- Side web of a lift carriage that holds a turning fork out in front of its guides.
- Datum: the lower rear corner, where the back plate's front face meets the floor plate's underside. y runs forward, z up.
- The floor plate is 10 thick and 636 long; its edge meets the cheek's inner face. The back plate rises to z 241.
- Load: fork and tote, 1,000 N at y 438, on two cheeks. While a tote is drawn in from one side, the cheek on that side takes up to 850 N.
- The fork sweeps a circle of radius 440 above z 68. Its axis is at y 438, 256.5 inward from the cheek's inner face.
- A sheet cover lies on the outer face, with M4 points at y 148 and 539, z 27. The underside of its top is at z 55.5.
- 300 a year.

The cheek works as a cantilever, so its height follows the moment as far as the fork allows. It is laser-cut from 8 mm S235 and welded to both plates.

Under the fork it is 52 high, below the cover's top at 55.5. Behind the fork's sweep it rises as a gusset to 189 at the back plate. At the inner face the sweep comes to y 80. The gusset starts at 78 and leans back, which leaves about 10 at the fork's underside.

The weakest section is where the gusset starts. One cheek takes up to 850 N × 360 = 306 N m there. With 8 × 52² / 6 = 3,605 mm³ that gives 85 MPa, before counting the floor plate's help. At the back plate it is about 8 MPa.

The cover's two M4 threads are cut straight into the plate.

The part in FreeCAD (millimetres):

```python
"""Carriage cheek, drawn in the robot's coordinates: y from the drive axle, z from the floor. The brief's datum lies at y = -108, z = 281."""

import math
import FreeCAD as App
import Part
from FreeCAD import Vector

LEFT = Vector(-1, 0, 0)
COLUMN_Y = -248
COLUMN_DEEP = 180
COLUMN_FRONT = COLUMN_Y + COLUMN_DEEP / 2
BLOCK_25 = (48, 84, 40, 5.5, 35, 6, 8)
CARRIAGE_Z = 281
CARRIAGE_TOP = 338
CARRIAGE_FRONT = 534
CHEEK = 8
HORN_Y = COLUMN_FRONT + BLOCK_25[2]
GUSSET_Y = -30
GUSSET_Z = 470
BACK_THICK = 12
SEAT_DEEP = 2
BACK_Y = HORN_Y - SEAT_DEEP
CARRIAGE_BACK = BACK_Y + BACK_THICK
CARRIAGE_SCREWS = [(431, 308), (40, 308)]


def outline(points):
    """A face through corners (y, z) or (y, z, radius)."""
    corners, edges = [], []
    places = [Vector(0, p[0], p[1]) for p in points]
    for k, p in enumerate(points):
        here, radius = places[k], p[2] if len(p) > 2 else 0
        if not radius:
            corners.append((here,))
            continue
        a = (places[k - 1] - here).normalize()
        b = (places[(k + 1) % len(places)] - here).normalize()
        half = a.getAngle(b) / 2
        reach = radius / math.tan(half)
        middle = (a + b).normalize() * (radius / math.sin(half) - radius)
        corners.append((here + a * reach, here + middle, here + b * reach))
    for corner, following in zip(corners, corners[1:] + corners[:1]):
        if len(corner) == 3:
            edges.append(Part.Arc(*corner).toShape())
        if (following[0] - corner[-1]).Length > 1e-6:
            edges.append(Part.LineSegment(corner[-1], following[0]).toShape())
    return Part.Face(Part.Wire(edges))


def drill(shape, points, out, d, deep):
    """Holes into the face that looks along out."""
    for p in points:
        shape = shape.cut(Part.makeCylinder(d / 2, deep, Vector(*p), out * -1))
    return shape


CHEEK_FRONT, CHEEK_TOP = CARRIAGE_FRONT - 6, CARRIAGE_TOP - 5

back = CARRIAGE_BACK
side = [(back, CARRIAGE_Z), (CHEEK_FRONT, CARRIAGE_Z), (CHEEK_FRONT, CHEEK_TOP, 4), (GUSSET_Y, CHEEK_TOP, 10), (back + 10, GUSSET_Z, 5), (back, GUSSET_Z)]
part = outline(side).extrude(Vector(CHEEK, 0, 0))
part = drill(part, [(0, y, z) for y, z in CARRIAGE_SCREWS], LEFT, 4, CHEEK)

result = part
Part.show(result)
```
